Design the outer body of a starter's solenoid. It carries the magnetic flux round the coil and holds the solenoid together. Stations run rearward from its seat on the starter's housing.

- Housing: a 34 mm socket, 5 mm deep; three M5 screws on a 44 mm circle, one pointing away from the motor, reach to 5.5.
- Guide sleeve for the plunger: 27 mm outside, 26 mm inside, its front end at -2.3; it must not slip forward.
- Coil: 51 mm diameter; with its spring washer (51.6 mm, 100 N) it fills the 41 mm ahead of the core.
- Core plate: 55.8 mm diameter, from 49 to 55. The hold winding is earthed to it, and the current returns through the case to the housing.
- Phenolic cap: a 55.8 mm flange from 55 to 67.5, then 51 mm diameter. The flange has four notches 90° apart, 4 mm wide and from 64.5 to 67.5, the first at 45° to the screw that points away from the motor. It must not turn when the terminal nuts are tightened.
- Plunger: 25.7 mm diameter; its flux must pass freely.
- The motor's yoke comes within 31.5 mm of the solenoid's axis.
- Road splash; 50,000 a year.

Flux asks for soft steel, and a cup with a thin rim asks for a steel that can be formed cold. C10C does both. The cup is cold extruded, turned and tapped, then painted on the outside only. The bore with its step, the seat, the spigot and the threads stay bare, because the hold winding's current passes from the core plate through the case to the housing.

At 60 mm outside diameter it clears the yoke by 1.5 mm. The 4 mm wall round the coil has a section of 704 mm², more than the plunger's 519, so the wall isn't the bottleneck.

The front wall is 8 mm thick: it leads the flux to the plunger and gives the M5 screws 5.5 mm of thread, without their touching the coil. A spigot 4 mm long centres the case in its socket. Inside that, a lip of 13.1 mm radius stops the sleeve but lets the plunger pass.

At 49 mm the bore steps from 52 to 56 mm, and the core plate sits on the step. The rim there is only 2 mm thick, so it can be rolled over the cap's flange. Four places are staked into the notches of the cap, which keeps it from turning.

CAD program (CadQuery, mm):

```python
"""Solenoid case.

z points forward and the seat is at z = -75, so the brief's station s lies at z = -75 - s. +y points away from the motor.
"""

import cadquery as cq

SEAT_Z = -75
SCREW_R = 22
SCREW_ANGLES = (90, 210, 330)
CASE_R, CASE_END_Z = 30, -145
CAP_R = 25.5
CASE_SPIGOT_D, CASE_SPIGOT_L, CASE_FLOOR_Z, CASE_BORE_R, RIM_R = 34, 4, -83, 26, 28
GUIDE_D = 27
GUIDE_WALL = 0.5
CORE_Z = -130
CORE_T = 6
CAP_FLANGE_Z = -142.5

GUIDE_SEAT_R, GUIDE_LIP_R, GUIDE_END_Z = GUIDE_D / 2 + 0.08, GUIDE_D / 2 - GUIDE_WALL + 0.1, SEAT_Z + CASE_SPIGOT_L - 1.5
CASE_FRONT = [(GUIDE_LIP_R, SEAT_Z + CASE_SPIGOT_L), (CASE_SPIGOT_D / 2 - 0.55, SEAT_Z + CASE_SPIGOT_L), (CASE_SPIGOT_D / 2 - 0.05, SEAT_Z + CASE_SPIGOT_L - 0.5),
              (CASE_SPIGOT_D / 2 - 0.05, SEAT_Z), (CASE_R - 1, SEAT_Z), (CASE_R, SEAT_Z - 2)]
CASE_INSIDE = [(RIM_R, CORE_Z + CORE_T), (CASE_BORE_R, CORE_Z + CORE_T), (CASE_BORE_R, CASE_FLOOR_Z),
               (GUIDE_SEAT_R + 0.4, CASE_FLOOR_Z), (GUIDE_SEAT_R, CASE_FLOOR_Z + 0.4), (GUIDE_SEAT_R, GUIDE_END_Z), (GUIDE_LIP_R, GUIDE_END_Z + 0.4)]


def cap_keys():
    """Where the rim is staked into the cap, which must not turn with the terminal nuts."""
    return (
        cq.Workplane("XY", origin=(0, 0, CAP_FLANGE_Z))
        .polarArray(RIM_R - 0.5, 45, 360, 4)
        .rect(2.6, 4)
        .extrude(3)
    )


case = (
    cq.Workplane("XZ")
    .polyline([*CASE_FRONT, (CASE_R, CASE_END_Z), (CAP_R + 0.6, CASE_END_Z), (CAP_R + 0.6, CAP_FLANGE_Z), (RIM_R, CAP_FLANGE_Z), *CASE_INSIDE])
    .close()
    .revolve(360, (0, 0, 0), (0, 1, 0))
)
case = case.faces("<Z").edges(cq.selectors.RadiusNthSelector(-1)).fillet(3.5)
case = (
    case.edges("%CIRCLE")
    .filter(lambda e: abs(e.radius() - RIM_R) < 0.001 and e.Center().z < CORE_Z)
    .fillet(1)
)
case = case.union(cap_keys())

screw_holes = (
    cq.Workplane("XY", origin=(0, 0, SEAT_Z))
    .polarArray(SCREW_R, SCREW_ANGLES[0], 360, 3)
    .circle(2.5)  # M5
    .extrude(CASE_FLOOR_Z - SEAT_Z)
)

result = case.cut(screw_holes)
```
